- Face half of a toy robot's helmeted head, turned 30° each way by hand. 100,000 a year.
- Datum: neck axis and torso top; heights from there, in mm.
- Torso: hole 16.2 across; its wall's underside at −2.0, with room 19.8 across below. A friction O-ring, 14.6 inside as fitted, cord 1.0, sits at −1.0.
- Collar walls beside the head: 31.2 apart at +3, 32.0 at +6, where they end.
- Rear half: meets on the plane through the neck axis. Its 2.3 × 8 screw enters at +22, seated 2.6 behind that plane; 1.4 pegs at +14.4, 11.7 each side.
- Red window, 15.4 wide, +10.7 to +14.5, and mouth plate, seated 15.4 ahead with a 2.0 peg at +6.5: both glued in from the front.
- Lamp board 14 × 9 × 1.6, back on the seam plane, centred at +12.6. Two 0.9 wires come up the neck.
- Pull 67 N; drops from 0.9 m.

Everything on the face is fitted from the front, and the seam runs through the neck axis. So the half can be moulded in ABS and drawn straight forward: window slot, mouth seat, brow, crest and cheeks need no slides. Nor do the six rivets on the brow's sides. Square to its surface, their rear flanks would hook 0.2 to 0.3 mm into the cavity, so each runs straight back from its widest point, with 1° of draft, until it meets the brow 1 to 2 mm behind. ABS takes the drops, and the walls are about 1.8 mm.

The neck is the loaded part. Its journal is 16 mm across in the 16.2 mm hole, with a groove down to 14.6 mm for the O-ring. A bore of 11.6 mm passes the wires and leaves 1.5 mm under the groove. With the rear half, that ring carries 67/62 = 1.1 MPa. A flange 19.2 mm across lies under the torso's wall and can't pull through.

One boss takes the screw, and its end reaches 1 mm past the seam to locate the rear half. Ribs at each end of the lamp board form its slot, so the board needs no fastener. The ears stay inside the collar as the head turns.

The model, in build123d:

```python
"""Head front. The neck axis is z, with the torso's top at z = 181; the seam is y = 0, and the face looks toward -y."""

import math
from bisect import bisect
from functools import cache
from itertools import accumulate
from build123d import *

WALL, DRAFT, BOSS_DRAFT = 1.8, 1, 0.6
SHUT_OFF = 3
PILOT_D, CLEAR_D, BOSS_D, WELL_D, WELL_TUBE_D = 1.9, 2.5, 4.6, 4.8, 7.2
SEAT, SPIGOT = 2.6, 1  # screw seat behind the parting; boss beyond it
PEG_D = 2
LEAD_IN = 0.3
PLAY = 0.2
GLUE_GAP = 0.1  # a side
NECK_D = 16
SKULL_ROWS, SKULL_DOME = [(185.4, 11, 10.5, 2.4), (192, 11.4, 12, 2.3), (198, 11.3, 12.4, 2.2), (210.4, 11.3, 12.4, 2)], 10.5
BROW_ROWS = [(194.6, 11.8, 16.6, 2), (199, 12.2, 16.8, 2), (201.6, 12.1, 14.4, 2), (204, 12, 9, 2)]
CREST_ROWS = [(194.2, 7, 2.2, 17.7), (199, 9.8, 3.8, 18.3), (203.6, 9.2, 3.5, 16.6), (207, 6.2, 3.1, 14.4), (210, 4.6, 2.7, 11.8), (213, 2.8, 1.7, 8.6), (215, 0.8, 0.5, 5)]  # z, half widths at the seam and of the face, depth
BROW_RIVETS = [(6.4, 199.6), (8.4, 198.6), (6, 197.4)]
JEWEL, JEWEL_AT, JEWEL_LEAN = [(1.3, -4.4), (2.9, 0.4), (0, 5.4)], (0, -17.2, 201.4), 21
JAW = [(182.5, 15.4, 3.8, 7.6, 8), (186, 16, 4.2, 9, 9.4), (192.4, 16.3, 4.4, 9.6, 9.6)]  # z, depth and half width of the mouth, half width and depth of the cheek
CHEEK_RIBS = [((5.4, 190.2), (7, 190.4)), ((5.4, 189), (7, 189.2)), ((5.4, 187.8), (7, 188)), ((5.6, 184.8), (8.4, 187))]
VISOR = [(0, 191.6), (4.6, 192.2), (7.8, 192.6), (7.8, 195.6), (0, 194.4)]
MASK = [(3.8, 183), (4.3, 190.4), (2.4, 192.2), (0, 191.6)]
MASK_PEG = (0, 187.5)
EAR, EAR_DEPTH = [(8.6, 185.2), (13.3, 185.2), (13.3, 193), (12.6, 194.4), (8.6, 194.4)], 7.4
TEMPLE, TEMPLE_DEPTH = [(9, 185), (13.6, 185), (13.6, 196), (12.4, 199.4), (9, 199.4)], 2.6
EAR_STUD_AT, EAR_STUD_D, EAR_STUD_TIP = (10.4, 190), 4, 10.4
NECK_OUTER_D, NECK_RING_D, NECK_Z, NECK_BORE = 20, 22.6, 181.1, 11.6
HEAD_SCREW = ((0, 203), 11)
HEAD_PEG = (11.7, 195.4)
O_RING_ID = 14.6
O_RING_Z = 180
BOARD_W = 14
BOARD_H = 9
BOARD_T = 1.6
BOARD_Z = 193.6
FRONT = Plane.XZ
X = Vector(1, 0, 0)
Z = Vector(0, 0, 1)


def tan(degrees):
    return math.tan(math.radians(degrees))


def flipped(outline):
    return [(-a, *rest) for a, *rest in reversed(outline)]


def both(half):
    """A symmetric outline from its +a half."""
    return [*half, *flipped([p for p in half if p[0]])]


def rect(a0, a1, b0, b1, r=0):
    return [(a0, b0, r), (a1, b0, r), (a1, b1, r), (a0, b1, r)]


def corners(outline):
    """Each corner, anticlockwise, with its radius and the directions in and out."""
    if sum(p[0] * q[1] - p[1] * q[0] for p, q in zip(outline, [*outline[1:], outline[0]])) < 0:
        outline = outline[::-1]
    at = [Vector(*p[:2]) for p in outline]
    return [(p, (*outline[k], 0)[2], (p - at[k - 1]).normalized(), (at[(k + 1) % len(at)] - p).normalized()) for k, p in enumerate(at)]


def inset(outline, by):
    out = []
    for p, r, a, b in corners(outline):
        p += Z.cross(a + b) * (by / (1 + a.dot(b)))
        out.append((p.X, p.Y, r and max(r - math.copysign(1, a.cross(b).Z) * by, 0.25)))
    return out


def figure(outline):
    """The outline as a face, its corners rounded as far as its sides leave room."""
    bends, runs = corners(outline), []
    cuts = [r * tan(a.get_angle(b) / 2) for _, r, a, b in bends]
    room = [0.98 * (bends[k][0] - bends[k - 1][0]).length / max(cuts[k] + cuts[k - 1], 1e-9) for k in range(len(bends))]
    for k, (p, r, a, b) in enumerate(bends):
        half, fits = math.radians(a.get_angle(b)) / 2, min(1, room[k], room[(k + 1) % len(bends)])
        r, cut = r * fits, cuts[k] * fits
        runs.append((p - a * cut, p + (b - a).normalized() * (r / math.cos(half) - r), p + b * cut) if r else (p,))
    edges = []
    for run, following in zip(runs, [*runs[1:], runs[0]]):
        if len(run) == 3:
            edges.append(Edge.make_three_point_arc(*run))
        edges.append(Edge.make_line(run[-1], following[0]))
    return Face(Wire(edges))


def stack(plane, levels):
    """A ruled loft through (height, outline) over a plane."""
    with BuildPart() as part:
        for height, outline in levels:
            with BuildSketch(plane.offset(height)):
                add(figure(outline))
        loft(ruled=True)
    return part.part


def pad(plane, outline, top, base=0, taper=DRAFT, edge=0, wall=0):
    """A drafted pad from base to top, its edge chamfered. With wall: the room inside it, open at the base."""
    level = lambda h, more=0: (h, inset(outline, wall + (h - base) * tan(taper) + more))
    top, edge = top - wall, max(edge - 0.6 * wall, 0)
    return stack(plane, [level(base - bool(wall)), *([level(top - edge), level(top, edge)] if edge else [level(top)])])


def pocket(plane, outline, floor, mouth, taper=DRAFT):
    """The steel that forms a drafted recess; the outline is its floor."""
    return pad(plane, outline, mouth, floor, -taper)


def prism(plane, outline, start, end):
    with BuildPart() as part:
        with BuildSketch(plane.offset(start)):
            add(figure(outline))
        extrude(amount=end - start)
    return part.part


def turned(plane, profile, at=(0, 0), arc=360):
    """A profile (radius, height) revolved about a normal of the plane; an arc of 180 lies on its +y side."""
    with BuildPart() as part:
        with BuildSketch(Plane.XZ):
            add(figure(profile))
        revolve(axis=Axis.Z, revolution_arc=arc)
    return plane.location * Pos(*at) * part.part


def post(plane, at, d, start, end, taper=0):
    """A round pin, d across at start, that narrows toward end by the taper."""
    return turned(plane, [(0, start), (d / 2, start), (d / 2 - abs(end - start) * tan(taper), end), (0, end)], at)


def peg(plane, at, d, start, end, taper=DRAFT):
    """A pin that finds its hole: drafted, with a lead-in at its end."""
    r = d / 2 - abs(end - start) * tan(taper)
    return turned(plane, [(0, start), (d / 2, start), (r, end - math.copysign(LEAD_IN, end - start)), (r - LEAD_IN, end), (0, end)], at)


def dome(plane, at, d, start, top):
    """A rivet head or stud."""
    return turned(plane, [(0, start), (d / 2, start), (d / 2 - 0.1, top, min(0.4 * d, 0.9 * (top - start))), (0, top)], at)


def stroke(a, b, width, ends=0.45):
    """The outline of a rib or groove from a to b, with rounded ends."""
    way = (Vector(*b) - Vector(*a)).normalized() * (width / 2)
    across = Z.cross(way)
    return [(p.X, p.Y, ends * width) for p in (Vector(*a) - way - across, Vector(*b) + way - across, Vector(*b) + way + across, Vector(*a) - way + across)]


def pair(*bodies):
    """Bodies on the +x side, and their mirror images."""
    return [*bodies, *(body.mirror(Plane.YZ) for body in bodies)]


def eased(rows, count=22):
    """Rows at even steps, on curves that pass through the given ones without overshoot."""
    steps = [math.hypot(b[0] - a[0], max(abs(v - u) for u, v in zip(a[1:4], b[1:4]))) for a, b in zip(rows, rows[1:])]
    rates = [[(v - u) / h for u, v in zip(a, b)] for a, b, h in zip(rows, rows[1:], steps)]
    slopes = [rates[0], *([2 * p * q / (p + q) if p * q > 0 else 0 for p, q in zip(a, b)] for a, b in zip(rates, rates[1:])), rates[-1]]
    run, out = [0, *accumulate(steps)], []
    for i in range(count):
        s = run[-1] * i / (count - 1)
        k = min(bisect(run, s), len(steps)) - 1
        t, h = (s - run[k]) / steps[k], steps[k]
        out.append([(1 - t) ** 2 * ((1 + 2 * t) * a + t * h * p) + t * t * ((3 - 2 * t) * b + (t - 1) * h * q) for a, b, p, q in zip(rows[k], rows[k + 1], slopes[k], slopes[k + 1])])
    return out


def domed(row, depth):
    """Rows that close an end over depth, from its tip inward."""
    s, a0, a1, high, full = row
    mid, half = (a0 + a1) / 2, (a1 - a0) / 2
    return [(s + depth * (1 - math.sqrt(1 - f * f)), mid - half * f, mid + half * f, high * f, full) for f in (0.15, 0.3, 0.45, 0.6, 0.75, 0.87, 0.95, 1)]


def arch(row, place):
    """One section of a half body: a superellipse that leans in from the parting."""
    s, a0, a1, high, full = row
    mid, half, lean = (a0 + a1) / 2, (a1 - a0) / 2, high * tan(2 * DRAFT)
    fine = []
    for k in range(201):
        c, rise = math.cos(k * math.pi / 200), math.sin(k * math.pi / 200) ** (2 / full) if 0 < k < 200 else 0
        fine.append(place(s, mid + (half - lean * rise) * math.copysign(abs(c) ** (2 / full), c), high * rise))
    run = [0, *accumulate((b - a).length for a, b in zip(fine, fine[1:]))]
    spots = [(bisect(run, d := run[-1] * k / 12) - 1, d) for k in range(1, 12)]
    points = [fine[0], *(fine[i] + (fine[i + 1] - fine[i]) * ((d - run[i]) / (run[i + 1] - run[i])) for i, d in spots), fine[-1]]
    ways = [(place(s, -lean, way * high) - place(s, 0, 0)).normalized() * (run[-1] / 12) for way in (1, -1)]
    return Wire([Edge.make_spline(points, ways, parameters=list(range(13)), scale=False), Edge.make_line(fine[-1], fine[0])])


def hull(plane, rows, wall=0, ends=(0, 0), ruled=False):
    """Half a sculpted body over a parting plane, lofted along the plane's y. ends: depths of domes; a flat end gets draft.
    With wall: the room inside it, which reaches 1 past the parting."""
    if wall:
        slope = lambda k, i: (rows[min(k + 1, len(rows) - 1)][i] - rows[max(k - 1, 0)][i]) / (rows[min(k + 1, len(rows) - 1)][0] - rows[max(k - 1, 0)][0])
        thick = lambda k, i: wall * min(math.hypot(1, slope(k, i)), 1.6)
        low, high = rows[0][0] + wall, rows[-1][0] - wall
        rows = [(min(max(r[0], low), high), r[1] + thick(k, 1), r[2] - thick(k, 2), r[3] - thick(k, 3) + 1, r[4])
                for k, r in enumerate(rows) if k in (0, len(rows) - 1) or low + 0.5 < r[0] < high - 0.5]
    first = domed(rows[0], ends[0] - wall) if ends[0] else rows[:1]
    last = domed(rows[-1], wall - ends[1])[::-1] if ends[1] else rows[-1:]
    rows = [*first, *rows[1:-1], *last]
    middle, span = (rows[0][0] + rows[-1][0]) / 2, (rows[-1][0] - rows[0][0]) / 2
    place = lambda s, a, h: plane.from_local_coords((a, s - (s - middle) / span * h * tan(DRAFT), h - bool(wall)))
    return Solid.make_loft([arch(row, place) for row in (rows if ruled else eased(rows))], ruled)


def upright(rows):
    """Rows (z, half width, depth, fullness) of a body that is symmetric from left to right."""
    return [(z, -half, half, depth, full) for z, half, depth, full in rows]


def pilot(plane, at, mouth, floor):
    """The cored hole in which a screw cuts its thread."""
    return post(plane, at, PILOT_D, mouth, floor, BOSS_DRAFT)


def spigots(plane, spots):
    """Bosses that reach past the parting and locate the other half."""
    return [peg(plane, at, BOSS_D, 0.5, -SPIGOT) for at in spots]


def screw_posts(plane, wells=(), bosses=()):
    """What stands in the room of a half: a tube round each well, and a boss for each screw of the other half."""
    return [*(post(plane, at, WELL_TUBE_D, -2, 40, -BOSS_DRAFT) for at in wells), *(post(plane, at, BOSS_D, -2, 40, -BOSS_DRAFT) for at, _ in bosses)]


def screw_holes(plane, wells=(), bosses=()):
    """Counterbored holes in the wells' floors, and pilot holes of the given depths in the bosses."""
    bore = [(0, -1.5), (WELL_D / 2, -1.5), (WELL_D / 2, SPIGOT), (CLEAR_D / 2, SPIGOT), (CLEAR_D / 2, SEAT + 0.2), (0, SEAT + 0.2)]
    return [*(turned(plane, bore, at) for at in wells), *(pilot(plane, at, -1.5, depth) for at, depth in bosses)]


def shell(half, *flips):
    """A moulding: the shape of its cavity less that of its core; flips are the planes that mirror it."""
    outside, inside = half
    with BuildPart() as part:
        add(outside)
        add(inside, mode=Mode.SUBTRACT)
        for flip in flips:
            mirror(about=flip, mode=Mode.REPLACE)
    return part.part


NECK = Plane((0, 0, 0), x_dir=-X, z_dir=Z)


def neck():
    """Flange under the torso's top, journal with the groove of its friction ring, collar and throat."""
    r, flange, root = NECK_D / 2, NECK_Z - WALL - 0.5, O_RING_ID / 2
    groove = [(r, O_RING_Z - 0.7), (root, O_RING_Z - 0.65), (root, O_RING_Z + 0.65), (r, O_RING_Z + 0.7)]
    return turned(NECK, [(0, flange - 1.5), (r + 1.6, flange - 1.2), (r + 1.6, flange - 0.1), (r, flange), *groove, (r, NECK_Z), (NECK_RING_D / 2, NECK_Z + 0.12), (NECK_RING_D / 2 - 0.3, NECK_Z + 1.1),
                         (NECK_OUTER_D / 2, NECK_Z + 1.3), (NECK_OUTER_D / 2, 187), (0, 187)], arc=180)


def head_room():
    with BuildPart() as room:
        add(hull(FRONT, upright(SKULL_ROWS), WALL, (0, SKULL_DOME)))
        add(turned(Plane.XY, [(0, 177 - NECK_BORE / 4), (NECK_BORE / 2, 177), (NECK_BORE / 2, NECK_Z + 1), (NECK_OUTER_D / 2 - WALL, NECK_Z + 3), (NECK_OUTER_D / 2 - WALL, 188.5), (0, 188.5)]))
    return room.part


def board_ribs(*heights, tip=-2, taper=BOSS_DRAFT):
    """Ribs that bear on the lamp board's ends, at the given heights from its middle."""
    return pair(*(pad(FRONT, rect(BOARD_W / 2 - 1, 13, BOARD_Z + z - 0.55, BOARD_Z + z + 0.55), 20, tip, -taper) for z in heights))


def jaw(wall=0):
    levels = []
    for (z, depth, mouth, cheek, back), lift, lean in zip(JAW, (wall, 0, 2.4 * wall), (-DRAFT, 0, DRAFT)):
        half = [(cheek + 1 - wall, bool(wall)), (cheek - wall, wall / 2 - back), (mouth - wall / 2, wall - depth)]
        levels.append(Wire.make_polygon([(x, y, z + lift + y * tan(lean)) for x, y in both(half)]))
    return Solid.make_loft(levels, ruled=True)


def crest(rows, wall=0):
    """The helmet's fin: a ridged face between two flanks."""
    def rib(z, root, face, depth):
        root, face, depth, lean = root - 1.2 * wall, face - 0.8 * wall, depth - 1.3 * wall, tan(DRAFT) * (z - 204) / 8
        half = [(root, bool(wall)), (0.85 * root + 0.15 * face, -0.45 * depth), (face, face / 3 - depth), (0, -depth)]
        return Wire.make_polygon([(x, y, z + y * lean) for x, y in both(half)])
    return Solid.make_loft([rib(*row) for row in eased(rows, 10)])


@cache
def head_front_half():
    (at, _), r = HEAD_SCREW, EAR_STUD_D / 2
    jewel = Plane(Pos(*JEWEL_AT) * Rot(-JEWEL_LEAN, 0, 0) * FRONT.location)
    with BuildPart() as outside:
        add(hull(FRONT, upright(SKULL_ROWS), ends=(0, SKULL_DOME)))
        add(hull(FRONT, upright(BROW_ROWS)))
        add(crest(CREST_ROWS))
        add([neck(), jaw()])
        add(pair(*(dome(FRONT, (12.2 * math.sqrt(1 - (y / 16.8) ** 2) - 0.55, z), 1.8, y - 5.3, y + 0.3) for y, z in BROW_RIVETS)))  # they lie along the draw, and run back into the brow
        add(stack(jewel, [(-1.4, inset(both(JEWEL), -0.3)), (1.2, [(0.55 * a, 0.8 * b) for a, b in both(JEWEL)])]))
        add(pocket(jewel, stroke(JEWEL[1], *flipped([JEWEL[1]]), 0.1, 0), 0.8, 1.4, 35), mode=Mode.SUBTRACT)
        add(pair(pad(FRONT, EAR, EAR_DEPTH, taper=2, edge=0.6), pad(FRONT, TEMPLE, TEMPLE_DEPTH, taper=2, edge=0.4)))
        add(pair(turned(FRONT, [(0, 6), (r + 0.1, 6), (r, EAR_STUD_TIP - 1), (r - 0.5, EAR_STUD_TIP), (r - 0.9, EAR_STUD_TIP), (r - 1, EAR_STUD_TIP - 0.4), (0.5, EAR_STUD_TIP - 0.4), (0.4, EAR_STUD_TIP + 0.2), (0, EAR_STUD_TIP + 0.2)], EAR_STUD_AT)))
        add(pair(*(pad(FRONT, stroke(*rib, 0.6, 0), 16, 9, DRAFT / 2) & jaw().moved(Location((0.02, -0.7, 0))) for rib in CHEEK_RIBS)))
        add(pocket(FRONT, both(VISOR), 7, 20, DRAFT / 2), mode=Mode.SUBTRACT)
        add(pocket(FRONT, inset(both(MASK), -GLUE_GAP), JAW[0][1], 20, 3), mode=Mode.SUBTRACT)
        add(post(FRONT, MASK_PEG, PEG_D + 2 * GLUE_GAP, 12, 20), mode=Mode.SUBTRACT)
        add(spigots(FRONT, [at]))
    with BuildPart() as inside:
        add(head_room())
        add(jaw(WALL + 0.4))
        add(hull(FRONT, upright([(195, 10.4, 15.4, 2), *BROW_ROWS[1:]]), WALL))
        add(crest([(197, *CREST_ROWS[1][1:]), *CREST_ROWS[2:-2], (211.6, 3.7, 2.2, 10)], WALL))
        add(pair(pad(FRONT, rect(6, 11.6, 186.9, 192.4), EAR_DEPTH - WALL, -1)))
        add([*board_ribs(-BOARD_H / 2 - 0.3, 0, BOARD_H / 2 + 0.3), *screw_posts(FRONT, bosses=[HEAD_SCREW])], mode=Mode.SUBTRACT)
        add(board_ribs(0, tip=5, taper=SHUT_OFF), mode=Mode.SUBTRACT)  # the middle ribs flare where the visor's slot cuts them
        add(prism(FRONT, inset(rect(-BOARD_W / 2, BOARD_W / 2, BOARD_Z - BOARD_H / 2, BOARD_Z + BOARD_H / 2), -0.15), -3, BOARD_T + 0.15))
        add([*screw_holes(FRONT, bosses=[HEAD_SCREW]), *pair(post(FRONT, HEAD_PEG, 1.4 + PLAY, -1, 1.6))])
    return outside.part, inside.part


result = shell(head_front_half())
```
